We need the housing of a frameless servo motor inside a gripper. Measured from its rear face, the stator (33.95 mm across, 13 mm long) starts 4 mm up, and the front cover with its 33.97 mm spigot closes the housing at 19 mm. The rear bearing, 13 x 4 mm, lies from 0.5 mm below that face to 3.5 mm above it, over a 0.5 mm wave washer. Behind sit a brake with a 16 mm bore, 2.2 mm deep, on three M2 screws (11 mm radius, from 30°), and three M2 spacers (15 mm radius, from 0°). Leads with a 7.9 x 4.5 mm plug leave rearward at 180°, through a potted lug on the stator that reaches back to the rear face, 9.3 mm wide and 13.2 to 15.85 mm from the axis; a circuit board with a 38.5 mm hole surrounds the middle. At the front, on a 21 mm radius, are four M2.5 screws from 45°, two M2 from 0° and a 2.5 mm pin at 90°. Torque reaches 0.1 N m; 1,500 a year.

Stator and rear bearing must share one axis, so I turn the housing from 6061 bar and bore both seats in one chucking. Aluminium also spreads the winding's heat.

The board's 38.5 mm hole limits the barrel to 37 mm, which leaves a wall of 1.5 mm round the 34 mm bore. That is plenty for 0.1 N m. Only the front flange, 47 mm across and 3 mm thick, is wide enough for the front screws.

The floor is 3.5 mm thick, less than bearing and wave washer need. A boss 2 mm long and 15.97 mm across extends it rearward, and the same boss centres the brake. A 1 mm lip at its end holds the washer.

The stator rests on a narrow step at 4 mm. Beside the boss I mill a window of 5.5 x 9.5 mm, so the finished plug passes through and nobody has to crimp leads inside the gripper. The stator's lug follows it into the window, with 0.1 mm of play a side, and keys the stator there.

The part in FreeCAD (millimetres):

```python
"""Motor housing."""

import FreeCAD as App
import Part
from FreeCAD import Vector
from math import cos, hypot, radians, sin

EDGE = 0.5
LEAD = 0.3  # lead-in of small bores and shaft ends
FIT = 0.03  # clearance of pilots, taken off the inner piece
PRESS = 0.02
CLEAR = {2: 2.4, 2.5: 2.9, 3: 3.4, 4: 4.5}
RING_D = 47
BOLT_R = 21
MOTOR_SCREW_ANGLES = (45, 135, 225, 315)
CLOCK_D = 2.5
CLOCK_ANGLE = 90
CLOCK_TIGHT = CLOCK_D - PRESS
SMALL_OD = 13
SMALL_W = 4
SMALL_SEAT_D = SMALL_OD + 0.02  # the rear bearing slides in, and is bonded under the wave washer's preload
ADAPTER_SCREW_ANGLES = (0, 180)  # two screws shut the motor, and hold that preload while the bond sets
STATOR_D = 34
STATOR_SEAT = 4
MOTOR_D, MOTOR_H, MOTOR_FLANGE_T, MOTOR_FLOOR = 37, 19, 3, 3.5
MOTOR_BOSS_D, MOTOR_BOSS, MOTOR_HOLE, WAVE_GAP = 16, 2, 10.5, 0.5
WINDOW_X, WINDOW_L, WINDOW_W, WINDOW_R = 13.2, 9.5, 5.5, 1.5  # the motor's plug passes the floor here, before the brake is on
BRAKE_BOLT_R = 11
BRAKE_ANGLES = (30, 150, 270)
SPACER_R = 15
SPACER_ANGLES = (0, 120, 240)


def polar(r, angles):
    return [(r * cos(radians(a)), r * sin(radians(a))) for a in angles]


def chamfered(corners):
    """The points (diameter, z) of a turned section with its chamfers."""
    points = []
    for before, (d, z, size), after in zip(corners[-1:] + corners, corners, corners[1:] + corners):
        for other in (before, after) if size else ():
            run = hypot((other[0] - d) / 2, other[1] - z)
            points.append((d + (other[0] - d) * size / run, z + (other[1] - z) * size / run))
        points += [] if size else [(d, z)]
    return points


MOTOR_SCREWS = polar(BOLT_R, MOTOR_SCREW_ANGLES)
ADAPTER_SCREWS, CLOCK_HOLES = polar(BOLT_R, ADAPTER_SCREW_ANGLES), polar(BOLT_R, [CLOCK_ANGLE])
BRAKE_SCREWS, SPACER_HOLES = polar(BRAKE_BOLT_R, BRAKE_ANGLES), polar(SPACER_R, SPACER_ANGLES)
WAVE_SEAT = MOTOR_FLOOR - SMALL_W - WAVE_GAP
MOTOR_SECTION = [
    (MOTOR_HOLE, -MOTOR_BOSS, 0), (MOTOR_BOSS_D - FIT, -MOTOR_BOSS, LEAD), (MOTOR_BOSS_D - FIT, 0, 0), (MOTOR_D, 0, LEAD),
    (MOTOR_D, MOTOR_H - MOTOR_FLANGE_T, 0), (RING_D, MOTOR_H - MOTOR_FLANGE_T, LEAD), (RING_D, MOTOR_H, LEAD), (STATOR_D, MOTOR_H, EDGE),
    (STATOR_D, STATOR_SEAT, 0), (STATOR_D - 1, STATOR_SEAT, 0), (STATOR_D - 1, MOTOR_FLOOR, 0), (SMALL_SEAT_D, MOTOR_FLOOR, LEAD),
    (SMALL_SEAT_D, WAVE_SEAT, 0), (MOTOR_HOLE, WAVE_SEAT, 0)]


def section(corners):
    points = [Vector(d / 2, 0, z) for d, z in chamfered(corners)]
    return Part.Face(Part.makePolygon(points + points[:1]))


def bores(z, points, d, depth, lead=0):
    """Cutters for holes that go down from the height z."""
    cutters = []
    for x, y in points:
        cutters.append(Part.makeCylinder(d / 2, depth, Vector(x, y, z - depth)))
        if lead:
            cutters.append(Part.makeCone(d / 2, d / 2 + lead, lead, Vector(x, y, z - lead)))
    return cutters


housing = section(MOTOR_SECTION).revolve(Vector(0, 0, 0), Vector(0, 0, 1), 360)

window = Part.makeBox(WINDOW_W, WINDOW_L, MOTOR_FLOOR, Vector(-WINDOW_X - WINDOW_W / 2, -WINDOW_L / 2, 0))
window = window.makeFillet(WINDOW_R, [e for e in window.Edges if e.BoundBox.ZLength > MOTOR_FLOOR / 2])

cutters = bores(MOTOR_H, MOTOR_SCREWS, CLEAR[2.5], MOTOR_FLANGE_T)
cutters += bores(MOTOR_H, ADAPTER_SCREWS, CLEAR[2], MOTOR_FLANGE_T)
cutters += bores(MOTOR_H, CLOCK_HOLES, CLOCK_TIGHT, MOTOR_FLANGE_T, LEAD)
cutters += bores(MOTOR_FLOOR, BRAKE_SCREWS + SPACER_HOLES, 2, MOTOR_FLOOR)
cutters.append(window)
for cutter in cutters:
    housing = housing.cut(cutter)

result = housing
Part.show(result)
```
